A worm wheel's bronze toothed rim needs a centre that drives the customer's shaft. All positions are in mm from the wheel's middle plane.

- Driven shaft: 28, right through, with an 8 wide key needing 31.3 across bore and keyway. Ends at ±60.
- Rim: 85 bore, 26 wide, centred on the middle plane. It must stay tight and in place from 0 to 90 °C.
- Two ball bearings, 50 × 80 × 16, their inner faces at ±27.5.
- Two rubber lip seals for a 50 shaft, between 50 and 58 on each side. They are fitted over the ends.
- The worm passes 55 from the axis, so stay within radius 50.
- Torque 233 N m in both directions, 700 N along the axis, and 4,000 N sideways at one end.
- Volume: 20,000 a year.

Turned from bar, this part would start as 6.3 kg of steel to leave about 2 kg. I sand-cast it in GJS-600 with the bore cored, then turn and grind the seats.

Heat decides the rim's seat. From 20 to 90 °C bronze outgrows iron by about 0.036 mm on 85 mm, so a plain press fit slackens. The seat is 85.09. One half is ground to centre the rim; the last 11 mm is straight-knurled to carry the torque, with a groove between them. A 92 mm collar stops the rim in the middle plane.

The journals are 50 k6, with 57 mm shoulders against the bearings. Outboard of them the seal tracks are 0.1 mm smaller, so the bearings slip over without scratching them, and tapered ends protect the seal lips. The broached keyway leaves about 7 mm of wall at its corners, ample for 233 N m.

CAD program (CadQuery, mm):

```python
"""Wheel hub."""

import cadquery as cq

BREAK = 0.5
RIM_HALF = 13
RIM_BORE = 85
RIM_TIGHT = 0.09
SEAL = (50, 72, 8)  # DIN 3760
TRACK_UNDER = 0.1
BEARING = (50, 80, 16)
JOURNAL_R = (BEARING[0] + 0.012) / 2  # k6, pressed
TRACK_R = (SEAL[0] - TRACK_UNDER) / 2  # h11, the bearings slip over them
WHEEL_SHIM = (63, 80, 0.5)  # DIN 988, picked by thickness to set mesh and end play
HUB_HALF = 60
SHOULDER = 28
SEAT_FLOOR, HUB_SHOULDER = SHOULDER + BEARING[2], SHOULDER - WHEEL_SHIM[2]
BORE = 28.02
KEY_W = 8
KEY_DEPTH = 3.3
HUB_R, COLLAR_R, COLLAR_T, RIM_SEAT_R = 28.5, 46, 4, (RIM_BORE + RIM_TIGHT) / 2
KNURL_FROM, CHIP_GROOVE = 2, (2, 1)  # the rim's seat is ground up to the groove, and straight-knurled from there to the collar


def turned(points):
    """Revolves an outline of (radius, height) about the Z axis."""
    return cq.Workplane("XZ").polyline(points).close().revolve(360, (0, 0, 0), (0, 1, 0))


def keyway(bore, low, high):
    return cq.Workplane("XY", origin=(0, 0, low)).box(
        bore / 2 + KEY_DEPTH, KEY_W, high - low, centered=(False, True, False))


HUB_END = [  # lead-in, seal track, journal and bearing shoulder
    (TRACK_R - 0.8, HUB_HALF), (TRACK_R, HUB_HALF - 1.5), (TRACK_R, SEAT_FLOOR + 1), (JOURNAL_R, SEAT_FLOOR),
    (JOURNAL_R, HUB_SHOULDER), (HUB_R, HUB_SHOULDER)]
HUB_MIDDLE = [  # the rim's seat from its lead-in to its collar
    (HUB_R, -RIM_HALF), (RIM_SEAT_R - BREAK, -RIM_HALF), (RIM_SEAT_R, 2 - RIM_HALF), (RIM_SEAT_R, RIM_HALF),
    (COLLAR_R, RIM_HALF), (COLLAR_R, RIM_HALF + COLLAR_T), (HUB_R, RIM_HALF + COLLAR_T)]


r, (width, depth) = BORE / 2, CHIP_GROOVE
end = [(r, HUB_HALF - BREAK), (r + BREAK, HUB_HALF), *HUB_END]
groove = (
    cq.Workplane("XY", origin=(0, 0, KNURL_FROM - width))
    .circle(COLLAR_R)
    .circle(RIM_SEAT_R - depth)
    .extrude(width)
)

# the bore takes a keyed shaft of 28
result = (
    turned([*((x, -z) for x, z in end), *HUB_MIDDLE, *end[::-1]])
    .cut(keyway(BORE, -HUB_HALF, HUB_HALF))
    .cut(groove)
)
```
